Please design the outside sheet of a pass-box door. Coordinates are from the door's middle, seen from the room; depth is from its face.

The posts stand 498 apart. The sill is 275 below the middle, and a fixed lug 272 above. The door's seat is 35 deep, and a gasket needs about 5 between door and seat.

Hinge leaves 3 thick lie against the left edge, at x -245.5. Each has three M4 screws 24 apart, 11 deep, centred at y -69.25 and 192.75. The latch is held by four M4 screws at x 209.5 and 226.5, y 0 and 42. A pane of 311 x 316 with 48 mm corners sits flush in the middle, in a 2 mm silicone joint.

A locked door may be pulled with 400 N at the latch. It is wiped daily with alcohol or peroxide. 600 a year.

A flat sheet would flex under a 400 N pull, so the skin is a pan: 491 x 542, with all four edges folded back 30. The flanges stiffen it, give the door its thickness and leave 5 to the seat for the gasket. The width leaves 3.5 at each post, enough for the 3 mm hinge leaves.

The window hole is 315 x 320 with 50 mm corners, the pane plus its 2 mm joint all round. Six 4.5 holes in the left flange take the hinge screws, and four in the face the latch screws. The threads belong in plates behind, since 1.2 mm of sheet holds less than two turns of M4.

It is laser-cut stainless 304, which bears the disinfectants. The folds stop short of each corner, where the flanges meet and are welded shut. Two doors a box don't pay for a press tool.

The model, in build123d:

```python
"""Door outer skin."""

from build123d import *

SKIN = 1.2
SEAM = 0.15  # fitting gap at a welded edge
RELIEF = 0.3  # a bend stops this short of the next one at a corner
CLEAR = {3: 3.4, 4: 4.5, 6: 6.6}  # clearance holes
DOOR_W, DOOR_H, DOOR_Z = 491, 542, 317
DOOR_T = 30
PANE_W = 311
PANE_H = 316
PANE_R = 48
PANE_JOINT = 2
HINGE_Z = (212, 474)
KNUCKLE_L = 69.5
BUSH_FLANGE = 2
LEAF_SCREW_DEPTH = 11
LEAF_SCREWS = (-24, 0, 24)
LEAF_MID = (BUSH_FLANGE + KNUCKLE_L) / 2
LATCH_Z = 338
LATCH_SCREW_Y = 21
LATCH_SCREWS = [(x, y) for x in (-36, -19) for y in (-LATCH_SCREW_Y, LATCH_SCREW_Y)]


def outline(*corners):
    """A face through corners (x, y) or (x, y, radius)."""
    face = Face(Wire.make_polygon([c[:2] for c in corners]))
    for x, y, *radius in corners:
        if radius:
            face = face.fillet_2d(radius[0], [face.vertices().sort_by_distance((x, y))[0]])
    return face if face.normal_at().Z > 0 else -face


def folded(t, *corners):
    """The section of a folded sheet. The metal lies left of the corners; a third number is an inside radius other than t."""
    points = [Vector(c[:2]) for c in corners]
    lefts = [Vector(0, 0, 1).cross(b - a).normalized() for a, b in zip(points, points[1:])]
    near, far = [], []
    for corner, point, before, after in zip(corners, points, lefts[:1] + lefts, lefts + lefts[-1:]):
        across = point + (before + after) * (t / (1 + before.dot(after)))
        inside, turn = (*corner, t)[2], before.cross(after).Z
        radii = ([], []) if abs(turn) < 1e-9 else ([inside + t], [inside]) if turn > 0 else ([inside], [inside + t])
        near.append((point.X, point.Y, *radii[0]))
        far.append((across.X, across.Y, *radii[1]))
    return outline(*near, *far[::-1])


def channel(t, width, legs):
    """A U section with its back on y = 0 and its legs down."""
    return folded(t, (width / 2, -legs), (width / 2, 0), (-width / 2, 0), (-width / 2, -legs))


def pan(width, height, depth):
    """A skin with its face on z = 0 and four flanges folded back, corner to corner for welding."""
    corner = 2 * SKIN + RELIEF  # a bend relief at each corner, which the weld fills
    with BuildPart() as part:
        for plane, across, along in ((Plane.XZ, width, height), (Plane.YZ, height, width)):
            extrude(plane * channel(SKIN, across, depth), along / 2 - corner, both=True)
            with BuildSketch(plane), Locations((0, -depth)), GridLocations(across - SKIN, 0, 2, 1):
                Rectangle(SKIN, depth - corner, align=(Align.CENTER, Align.MIN))
            extrude(amount=along / 2 - SKIN - SEAM, both=True)
    return part.part


def window_hole():
    with BuildSketch() as hole:
        RectangleRounded(PANE_W + 2 * PANE_JOINT, PANE_H + 2 * PANE_JOINT, PANE_R + PANE_JOINT)
    return hole.sketch


with BuildPart() as part:
    add(pan(DOOR_W, DOOR_H, DOOR_T))
    extrude(window_hole(), -SKIN, mode=Mode.SUBTRACT)
    with Locations((DOOR_W / 2, LATCH_Z - DOOR_Z)), Locations(LATCH_SCREWS):
        Hole(CLEAR[4] / 2)
    with Locations(Plane.YZ.offset(-DOOR_W / 2)), Locations([(z + LEAF_MID + s - DOOR_Z, -LEAF_SCREW_DEPTH) for z in HINGE_Z for s in LEAF_SCREWS]):
        Hole(CLEAR[4] / 2, SKIN)

result = part.part
```
